Design the flexible oil reservoir of a hydraulic actuator that must work at any angle, upside down too. It sits in a rigid, vented tank, and its open end faces a valve block.

- It holds 0.285 l of mineral oil beside the pump, which fills about 0.05 l of it. Each stroke draws out 0.196 l and returns it, with no air reaching the oil.
- Tank cavity, from the block's face: 65.3 x 61.3 mm at the mouth, 61.5 x 57.5 mm at 109.5 mm deep. Its corners bulge inward round screws at ±31.5, ±30 mm, with radii of 6.8 mm at the mouth and 8.8 mm at the end.
- The joint between tank and block must be sealed. The tank has a recess there, 69.5 x 65.5 mm and 2.3 mm deep. The block has a groove 2 mm wide and 1.2 mm deep, its middle on a 67 x 63 mm outline. Both bend inward round the same screws, with radii of 4.7 mm at the recess's edge and 6 mm at the groove's middle.
- Pressure inside reaches 2 bar. The tank's end has a 4 mm air hole.
- -20 to +60 °C; 3,000 a year.

With air over the oil, the pump would suck air whenever the actuator is inverted. A rubber bag that folds in as oil leaves avoids that. Nitrile suits mineral oil, and the bag is moulded in one piece.

It follows the cavity's taper and fluted corners, 0.2 mm clear at the sides and 0.5 mm at the end, so it wastes little room and the tank soon backs it under pressure. Its inside holds about 0.3 l beside the pump, which leaves roughly 20 cm³ over the fill.

The wall is 1 mm, thin enough to fold. Over the air hole, 2 bar pushes with 0.2 × 12.6 = 2.5 N, only 0.2 MPa of shear round the hole's edge.

The open end has a lip 3 mm thick, which the 2.3 mm recess squeezes by 0.7 mm, so the bag is also the gasket. A bead under the lip, 1.6 mm wide and 1.2 mm high, hooks into the block's groove and keeps the lip from being drawn inward when the bag folds.

CAD program (FreeCAD, mm):

```python
"""Bladder."""

import math

import FreeCAD as App
import Part
from FreeCAD import Vector

FLANGE_SCREWS = [(x, y) for x in (31.5, -31.5) for y in (30, -30)]
TANK_W, TANK_H, TANK_L, TANK_FLANGE_T = 68, 64, 111, 9
FLUTE_R = 5.5
DRAFT = 1
TANK_WALL = 1.5
BLADDER_WALL = 1
BLADDER_GAP = 0.2
LIP_OUT = 0.3
LIP_T = 3
BEAD_W = 1.6
BEAD_H = 1.2
BEAD_INSET = 0.5


def tank_section(inset, corner, z=0):
    """A rectangle whose corners are fluted round the screws."""
    # One corner, from the right side round to the top
    screw = Vector(*FLANGE_SCREWS[0], 0)
    flute = FLUTE_R + inset
    reach = flute + corner
    right = TANK_W / 2 - inset
    top = TANK_H / 2 - inset

    # Centres of the roundings on either side of the flute
    ax = right - corner
    a = Vector(ax, screw.y - math.sqrt(reach**2 - (ax - screw.x)**2), 0)
    by = top - corner
    b = Vector(screw.x - math.sqrt(reach**2 - (by - screw.y)**2), by, 0)
    to_a = (a - screw) * (1 / reach)
    to_b = (b - screw) * (1 / reach)

    points = [
        Vector(right, a.y, 0),
        a + (Vector(1, 0, 0) - to_a).normalize() * corner,
        screw + to_a * flute,
        screw + (to_a + to_b).normalize() * flute,
        screw + to_b * flute,
        b + (Vector(0, 1, 0) - to_b).normalize() * corner,
        Vector(b.x, top, 0),
    ]

    # The four corners, counterclockwise
    corners = []
    for sx, sy in ((1, 1), (-1, 1), (-1, -1), (1, -1)):
        placed = [Vector(sx * p.x, sy * p.y, z) for p in points]
        if sx * sy < 0:
            placed.reverse()
        corners.append(placed)

    edges = []
    for i, p in enumerate(corners):
        for j in (0, 2, 4):
            edges.append(Part.Arc(p[j], p[j + 1], p[j + 2]).toShape())
        edges.append(Part.LineSegment(p[6], corners[(i + 1) % 4][0]).toShape())
    return Part.Wire(edges)


def bead_line(out):
    """The outline so far outside the middle of the bladder's bead."""
    return tank_section(BEAD_INSET - out, 1.6 + out)


def bead_band(width):
    outer = Part.Face(bead_line(width / 2))
    inner = Part.Face(bead_line(-width / 2))
    return outer.cut(inner).Faces[0]


def tank_form(inset, start, end, corner, edge=0, draft=DRAFT):
    """The tank's drafted shape, so far inside its skin."""
    slope = math.tan(math.radians(draft))
    sections = [tank_section(inset + (z - TANK_FLANGE_T) * slope, corner, z) for z in (start, end)]
    form = Part.makeLoft(sections, True, True)
    if edge:
        form = form.makeFillet(edge, [e for e in form.Edges if abs(e.CenterOfMass.z - end) < 1e-3])
    return form


BLADDER_L = TANK_L - TANK_WALL - 0.5


def bladder_skin():
    skin = tank_form(TANK_WALL + BLADDER_GAP, 0, BLADDER_L, 2.5, 2)
    skin = skin.fuse(tank_form(-LIP_OUT, 0, LIP_T, 2.5)).removeSplitter()
    bead = bead_band(BEAD_W).extrude(Vector(0, 0, -BEAD_H))
    return skin.fuse(bead).removeSplitter()


def bladder_room():
    return tank_form(TANK_WALL + BLADDER_GAP + BLADDER_WALL, 0, BLADDER_L - BLADDER_WALL, 1.5, 1)


result = bladder_skin().cut(bladder_room()).removeSplitter()
Part.show(result)
```
